This body turns a loose pulse coil into one unit that can be tested, screwed into a box and exchanged.

Datum: coil axis and box floor; mm, y to the rear.

- Encloses the coil, 135 across, z 23 to 129, and a cooling helix reaching radius 75.6.
- Bore tube 70 outside, starting at z = 8; a work support rests on the body at its bottom. Air and chips must escape there.
- Two hexagonal water ports, 22 across flats, y 66 to 94, at (−71.6, z 30) and (71.6, z 116.7), open to the rear.
- Wrapped strip ends, 7.6 × 7, leave rearwards at x = ±38, z = 18.5.
- Four M6 inserts, 10 across flats, 17 high, on the floor at (±62, −35), (±62, 60).
- A replaceable thermal switch, 7 × 15 × 4, above the inner turns at (42, −5.5).
- Box: x ±165, y −90 to 217, ceiling 135.
- 800 V, 320 W; 60 a year.

The resin must insulate, lead heat to the cooling helix and hold every piece against the pulse. Alumina-filled class F epoxy, about 1.2 W/m K, does this. It is poured under vacuum into a take-apart mould around the finished coil, so its inside takes the shape of whatever stands there.

The outline is 176 × 164 mm. The front corners are rounded to 80 mm to follow the coil and save resin. The rear ones stay square, as they hold ports and inserts. The helix keeps 6.4 mm of cover at the front and 12.4 mm at the sides.

The top is open and level at 131 mm, 2 mm over the coil and 4 mm below the ceiling. Eight millimetres of resin close the bore as a seat, with a 20 mm vent through it. An 8 × 28 mm well, 3.5 mm deep, takes the switch and its leads, with 1.5 mm of resin left over the winding.

The model, in FreeCAD:

```python
"""Potting."""

import math

import FreeCAD as App
import Part
from FreeCAD import Vector

BOX_D = 325
BOX_H = 135
BOX_FRONT = -100
BOARD_T = 8
BOX_REAR = BOX_FRONT + BOX_D
PLAY, ROOM = 0.2, 1  # between machined faces; at wound and welded ones
LINER_D = 70
COIL_OD, COIL_H, COIL_Z = 134, 100, 26
STRIP_W = 5.6
STRIP_T = 5
LEAD_X = 38
STRIP_ENDS = [(-LEAD_X, 50), (LEAD_X, 0)]  # where the strip leaves the outer and the inner layer
BAND_D, WRAP_T, WRAP_Y = COIL_OD + 1, 1, 66
CHEEK_T, NOTCH_R = 3, 4
CHEEK_NOTCH, CHEEK_NOTCHES = (22, 34), [(-42, 59), (LEAD_X, 0)]  # for the strip's ends below, and the thermal switch above
SEAT_Z, VENT_D = 8, 20  # the floor of the bore, and its hole for air and chips
LINER_L = BOX_H + BOARD_T - SEAT_Z
POT_W, POT_D, POT_R, POT_H = 176, 164, 80, COIL_Z + COIL_H + CHEEK_T + 2
COIL_SCREWS = [(x, y) for y in (-35, 60) for x in (-62, 62)]
INSERT_L = 17
WELL = (8, 28, 4)
SWITCH_AT = (42, -5.5, COIL_Z + COIL_H + 1.5)
TUBE_W = 8
TUBE_PITCH = 10.2
TUBE_TURNS = 8.5
TUBE_R, TUBE_RISE = (BAND_D + PLAY + TUBE_W) / 2, TUBE_PITCH * TUBE_TURNS
TUBE_Z = COIL_Z + TUBE_W / 2
PORTS = [(-TUBE_R, TUBE_Z), (TUBE_R, TUBE_Z + TUBE_RISE)]
PORT_AF = 22
PORT_L = 28
PORT_Y = POT_D / 2 + 12
SOCKET_L = 8
TAIL = PORT_Y - PORT_L + SOCKET_L
TERMINALS = BOX_REAR + ROOM
BLOCK_T = 25
LEAD_T = 4
LAP = 18
LEAD_Z = BLOCK_T - LEAD_T
LEAD_Y = 3
SIDES = (-1, 1)


def ring(outside, inside, height):
    return rod(outside, height).cut(rod(inside, height))


def make_cheek():
    cheek = rod(COIL_OD, CHEEK_T)
    width, depth = CHEEK_NOTCH
    for x, y in CHEEK_NOTCHES:
        notch = Part.makeBox(width, depth, CHEEK_T, Vector(x - width / 2, y - depth / 2, 0))
        corners = [e for e in notch.Edges if abs(e.Length - CHEEK_T) < 1e-6]
        cheek = cheek.cut(notch.makeFillet(NOTCH_R, corners))
    return cheek


def make_winding():  # wound on the liner; the strip's own ends drop through the lower cheek and run on to the terminals
    level = LEAD_Z - STRIP_T / 2 - COIL_Z
    inner, outer = -level - STRIP_T / 2, -level + STRIP_T / 2
    end = TERMINALS + LEAD_Y + LAP
    diagonal = math.sqrt(0.5)
    strips = []
    for x, y in STRIP_ENDS:
        side, centre = x - STRIP_W / 2, y - level

        def bend(r):
            return [Vector(side, centre - r, 0),
                    Vector(side, centre - r * diagonal, -r * diagonal),
                    Vector(side, centre, -r)]

        a, b = bend(inner), bend(outer)
        c, d = Vector(side, end, -inner), Vector(side, end, -outer)
        outline = Part.Wire([
            Part.Arc(*a).toShape(),
            Part.LineSegment(a[2], c).toShape(),
            Part.LineSegment(c, d).toShape(),
            Part.LineSegment(d, b[2]).toShape(),
            Part.Arc(b[2], b[1], b[0]).toShape(),
            Part.LineSegment(b[0], a[0]).toShape(),
        ])
        strips.append(Part.Face(outline).extrude(Vector(STRIP_W, 0, 0)))
    return rod(BAND_D, COIL_H).multiFuse(strips)


def make_lead_wrap():  # insulates an end of the strip from inside the resin to its terminal
    width, height = STRIP_W + 2 * WRAP_T, STRIP_T + 2 * WRAP_T
    length = TERMINALS + LEAD_Y - WRAP_Y
    wrap = Part.makeBox(width, length, height, Vector(-width / 2, 0, -height / 2))
    return wrap.makeFillet(WRAP_T, [e for e in wrap.Edges if abs(e.Length - length) < 1e-6])


def cooling_path(width, height):
    w, h = width / 2, height / 2
    section = Part.makePolygon([
        Vector(-TUBE_R - w, 0, -h),
        Vector(-TUBE_R + w, 0, -h),
        Vector(-TUBE_R + w, 0, h),
        Vector(-TUBE_R - w, 0, h),
        Vector(-TUBE_R - w, 0, -h),
    ])
    helix = Part.makeHelix(TUBE_PITCH, TUBE_RISE, TUBE_R)
    helix.rotate(Vector(0, 0, 0), Vector(0, 0, 1), 180)
    tube = Part.Wire(helix.Edges).makePipeShell([section], True, True)
    for x, z in ((-TUBE_R, 0), (TUBE_R, TUBE_RISE)):
        tube = tube.fuse(Part.makeBox(width, TAIL, height, Vector(x - w, 0, z - h)))
    return tube


def port_body():
    return hexagon(PORT_AF, PORT_L).rotated(Vector(0, 0, 0), Vector(1, 0, 0), 90)


def cast_in():
    """What stands in the potting mould, with its bores plugged and the tube's glue line."""
    return [rod(LINER_D, LINER_L).translated(Vector(0, 0, SEAT_Z)),
            make_winding().translated(Vector(0, 0, COIL_Z)),
            *[make_cheek().translated(at) for at in CHEEKS],
            *[make_lead_wrap().translated(at) for at in WRAPS],
            *[port_body().translated(at) for at in PORT_SEATS],
            *[insert_body().translated(Vector(x, y, 0)) for x, y in COIL_SCREWS],
            cooling_path(TUBE_W + 2 * PLAY, TUBE_W).translated(Vector(0, 0, TUBE_Z))]


def insert_body():
    # the groove anchors it in the resin
    groove = ring(12, 8.5, 3).translated(Vector(0, 0, INSERT_L / 2))
    return hexagon(10, INSERT_L).cut(groove)


def hexagon(across_flats, height):
    r = across_flats / 2 / math.cos(math.radians(30))
    points = [Vector(r * math.cos(math.radians(a)), r * math.sin(math.radians(a)), 0) for a in range(0, 360, 60)]
    return Part.Face(Part.makePolygon(points + points[:1])).extrude(Vector(0, 0, height))


def rod(d, length):
    return Part.makeCylinder(d / 2, length)


CHEEKS = [Vector(0, 0, z) for z in (COIL_Z - CHEEK_T, COIL_Z + COIL_H)]
WRAPS = [Vector(s * LEAD_X, WRAP_Y, LEAD_Z - STRIP_T / 2) for s in SIDES]
PORT_SEATS = [Vector(x, PORT_Y, z) for x, z in PORTS]

resin = Part.makeBox(POT_W, POT_D, POT_H, Vector(-POT_W / 2, -POT_D / 2, 0))
resin = resin.makeFillet(POT_R, [e for e in resin.Edges
                                 if abs(e.CenterOfMass.x) > POT_W / 2 - 0.1
                                 and e.CenterOfMass.y < -POT_D / 2 + 0.1])
resin = resin.cut(rod(VENT_D, POT_H))
for at in CHEEKS:  # the cheeks' glue lines
    resin = resin.cut(rod(LINER_D + PLAY, CHEEK_T).translated(at))
resin = resin.cut(Part.makeBox(*WELL, Vector(SWITCH_AT[0] - WELL[0] / 2, -WELL[1] / 2, SWITCH_AT[2])))
for body in cast_in():
    resin = resin.cut(body)

result = resin.removeSplitter()
Part.show(result)
```
